A pocket water tester needs a black front covering that frames its display and key and helps to hold down the edges of both. Measured up the centreline from the housing's lower end, the clear pane (24.4 × 20 mm, of which 22 × 17.6 mm must stay visible) is centred at 71.5 mm, and the rubber key (10 mm across, on a 12 mm flange) at 40.7 mm; the housing front is 91 mm long, 31.6 mm wide at the bottom and 39 mm at the top, curved across at 109.8 mm radius and straight lengthwise, and the 9.7 mm wide black bands on the neighbouring caps, which lie in 10 mm wide seats, must run on into the covering at both ends. It is splashed, rinsed and wiped with mild detergent, and 30,000 are needed a year.

The front curves in one direction only, so a flat sheet can follow it. I die-cut the panel from 0.254 mm black polycarbonate film with adhesive on its back; it needs no forming.

The band is 9.7 mm wide, which leaves 0.15 mm a side in its 10 mm wide seat. It widens to about 27 mm round the display and to a 13.5 mm disc round the key. The display opening is the visible 22 × 17.6 mm, so the film laps the pane by 1.2 mm all round. The key hole is 10.3 mm: 0.15 mm clear of the moving rubber, yet 0.85 mm over its flange. The film reaches 0.75 mm beyond the flange onto the housing, so its edge is bonded to something firm. The corners where band and bezel meet are rounded, because a sharp inner corner is where film starts to tear.

The part in CadQuery (millimetres):

```python
"""Face panel."""

import cadquery as cq

BODY_H = 91
CROWN_R = 110
BAND_W = 10
BEZEL = [(BAND_W / 2, 57.3), (13, 59.4), (13.7, 83.2), (BAND_W / 2, 83.2)]
BEZEL_R, BEZEL_NECK_R = 2.7, 1.2
WINDOW_W, WINDOW_H, WINDOW_R, WINDOW_Z = 22, 17.6, 1, 71.5
KEY_D, KEY_ROUND_D, KEY_Z = 10, 13.8, 40.7
FILM = 0.254  # stock gauge, 10 mil
RECESS = 0.2
CUT_PLAY = 0.15


def crowned(outline, low, high):
    """The layer inside an outline between two heights over the film's curved seat."""
    return (
        cq.Workplane("XZ", origin=(0, 0, RECESS - CROWN_R))
        .circle(CROWN_R - RECESS + high)
        .circle(CROWN_R - RECESS + low)
        .extrude(2 * BODY_H, both=True)
        .intersect(outline)
    )


def panel_outline(grow):
    half = [(BAND_W / 2, 0), *BEZEL, (BAND_W / 2, BODY_H)]
    outline = (
        cq.Workplane("XY")
        .polyline(half + [(-x, y) for x, y in reversed(half)])
        .close()
        .extrude(5, both=True)
        .union(cq.Workplane("XY").center(0, KEY_Z).circle(KEY_ROUND_D / 2).extrude(5, both=True))
    )
    outline = (
        outline.edges("|Z")
        .filter(lambda e: abs(e.Center().x) > WINDOW_W / 2)
        .fillet(BEZEL_R)
    )
    outline = (
        outline.edges("|Z")
        .filter(lambda e: abs(e.Center().x) < BAND_W / 2 + 0.1 and 1 < e.Center().y < BODY_H - 1)
        .fillet(BEZEL_NECK_R)
    )
    return outline.faces(">Z").wires().toPending().offset2D(grow).extrude(-10, combine=False)


window = (
    cq.Workplane("XY", origin=(0, WINDOW_Z, 0))
    .box(WINDOW_W, WINDOW_H, 4)
    .edges("|Z")
    .fillet(WINDOW_R)
)
key = cq.Workplane("XY", origin=(0, KEY_Z, 0)).circle(KEY_D / 2 + CUT_PLAY).extrude(2, both=True)

result = crowned(panel_outline(-CUT_PLAY), 0, FILM).cut(window).cut(key)
```
